- Moving table of a belt-driven slide; carries a customer's fixture past a fixed cover.
- Datum: z = 0 on top of two rail blocks, x and y = 0 at the middle of their pattern.
- Rail blocks: M4 at x ±19.5 and ±45.5, y ±13. Belt clamp, also at z = 0: M4 at x 6.5, y 12 and 24; pulls 170 N.
- Fixed cover: 1.5 mm sheet, 102 wide, top z 20, lips down to z 11, over the whole travel. Guard walls below, out to x ±53.5, reach z -0.8.
- Fixture above the cover: M5 at x ±58, y ±40; 6 mm pins at x -58, y 0 and x 58, y 10.
- A 15 mm buffer, axis at x 0, z 7, must first touch at y -41.5, just past the front end of travel.
- Load 175 N, up to 184 mm sideways.
- 400 a year.

The fixture has to sit above a cover that never moves, so the saddle passes under it and comes up on both sides. That makes a channel, milled from 6061: a 10 mm plate with two ears 11 wide and 23 high. Ears 105 apart leave 1.5 mm each side of the cover, and their tops stand 3 mm above it.

The outer M4 heads would end 0.5 mm from the cover's lips, so all sink in counterbores 4.5 deep.

At 110 mm long the plate is strong enough: 175 N at 184 mm, taken from the rail block's edge at 49.5, gives 24 N m on 1,833 mm³, or 13 MPa. The length also holds the fixture screws at ±40, whose threads go 12 deep. The staggered pin holes let a fixture fit one way only.

A notch 28 wide in the front edge lets the buffer in to y -41.5, which saves travel that the full plate would lose.

CAD program (FreeCAD, mm):

```python
"""Y saddle."""

import math
import FreeCAD as App
import Part
from FreeCAD import Vector

UP, DOWN = Vector(0, 0, 1), Vector(0, 0, -1)
BACK = Vector(0, 1, 0)


def grid(xs, ys, zs):
    """Every point with one of these x, y and z; a single number stands for itself."""
    xs, ys, zs = (v if isinstance(v, (list, tuple)) else [v] for v in (xs, ys, zs))
    return [Vector(x, y, z) for x in xs for y in ys for z in zs]


def pair(half, middle=0):
    return [middle - half, middle + half]


def shifted(spots, way, by):
    return [spot + way * by for spot in spots]


SKIN_T = 1.52
PITCH = {3: 0.5, 4: 0.7, 5: 0.8, 6: 1, 8: 1.25}  # ISO metric coarse
CLEAR = {3: 3.4, 4: 4.5, 5: 5.5, 6: 6.6, 8: 9}  # ISO 273 medium
HEAD_SEAT = {3: 6.5, 4: 8, 5: 10}  # counterbores for ISO 4762 heads
LEAD_IN = 0.5
BASE_REAR = 535
RAIL_X = 32.5
BLOCK_HOLES = 26
CLAMP_SCREWS = grid(6.5, pair(6), 0)
SADDLE_T, SADDLE_SINK, EAR_W, EAR_H, EAR_GAP = 10, 4.5, 11, 23, 1.5
BUFFER_L = 25
RUN_OUT = 2
BUFFER_NOTCH = (28, 6.5)  # width and corner radius of the buffer's room in a carriage
Y_COVER_W = 102
Y_FRONT = 20
Y_BED = (Y_FRONT + SKIN_T, BASE_REAR - SKIN_T)
Y_SADDLE_L = 110
Y_TRAVEL = (100, 400)
Y_CLAMP = 18  # behind the saddle's middle
END_T = 10
FIXTURE_SCREW_Y, FIXTURE_PIN_D, FIXTURE_PIN_Y = 40, 6, (0, 10)  # M5 and H7 pin holes for the user's fixture plate, which fits one way only


def drill(shape, spots, way, d, depth):
    return shape.cut([Part.makeCylinder(d / 2, depth, spot, way) for spot in spots])


def seat(shape, spots, way, d, depth):
    """A bored seat with its lead-in."""
    shape = drill(shape, spots, way, d, depth)
    return shape.cut([Part.makeCone(d / 2 + LEAD_IN, d / 2, LEAD_IN, spot, way) for spot in spots])


def blind_tap(shape, spots, way, size, depth):
    """A thread of that depth, in a hole drilled three pitches deeper."""
    shape = drill(shape, spots, way, size, depth)
    return drill(shape, spots, way, round(size - PITCH[size] + 0.001, 1), depth + 3 * PITCH[size])


def counterbore(shape, spots, way, size, through, sink):
    shape = drill(shape, spots, way, CLEAR[size], through)
    return drill(shape, spots, way, HEAD_SEAT[size], sink)


def saddle_body(cover_w, length, clamp_at, buffer_at):
    """A plate on two rail blocks, with two ears that reach round the edges of the fixed cover, and a notch whose floor meets a buffer."""
    gap = cover_w + 2 * EAR_GAP
    width = gap + 2 * EAR_W
    body = Part.makeBox(width, length, EAR_H, Vector(-width / 2, -length / 2, 0))
    body = body.cut(Part.makeBox(gap, length, EAR_H, Vector(-gap / 2, -length / 2, SADDLE_T)))

    notch_w, notch_r = BUFFER_NOTCH
    notch_y = buffer_at + math.copysign(BUFFER_L, buffer_at)
    notch = Part.makeBox(notch_w, 2 * BUFFER_L, SADDLE_T, Vector(-notch_w / 2, notch_y - BUFFER_L, 0))
    upright = [e for e in notch.Edges if e.BoundBox.ZLength > SADDLE_T / 2]
    body = body.cut(notch.makeFillet(notch_r, upright))

    screws = saddle_screws() + shifted(CLAMP_SCREWS, BACK, clamp_at)
    return counterbore(body, shifted(screws, UP, SADDLE_T), DOWN, 4, SADDLE_T, SADDLE_SINK)


def saddle_screws():
    return grid([x for rail in pair(RAIL_X) for x in pair(BLOCK_HOLES / 2, rail)], pair(BLOCK_HOLES / 2), 0)


ears = pair(Y_COVER_W / 2 + EAR_GAP + EAR_W / 2)
saddle = saddle_body(Y_COVER_W, Y_SADDLE_L, Y_CLAMP, Y_BED[0] + END_T + BUFFER_L + RUN_OUT - Y_TRAVEL[0])
saddle = blind_tap(saddle, grid(ears, pair(FIXTURE_SCREW_Y), EAR_H), DOWN, 5, 12)
saddle = seat(saddle, [Vector(x, y, EAR_H) for x, y in zip(ears, FIXTURE_PIN_Y)], DOWN, FIXTURE_PIN_D, EAR_H)

result = saddle.removeSplitter()
Part.show(result)
```
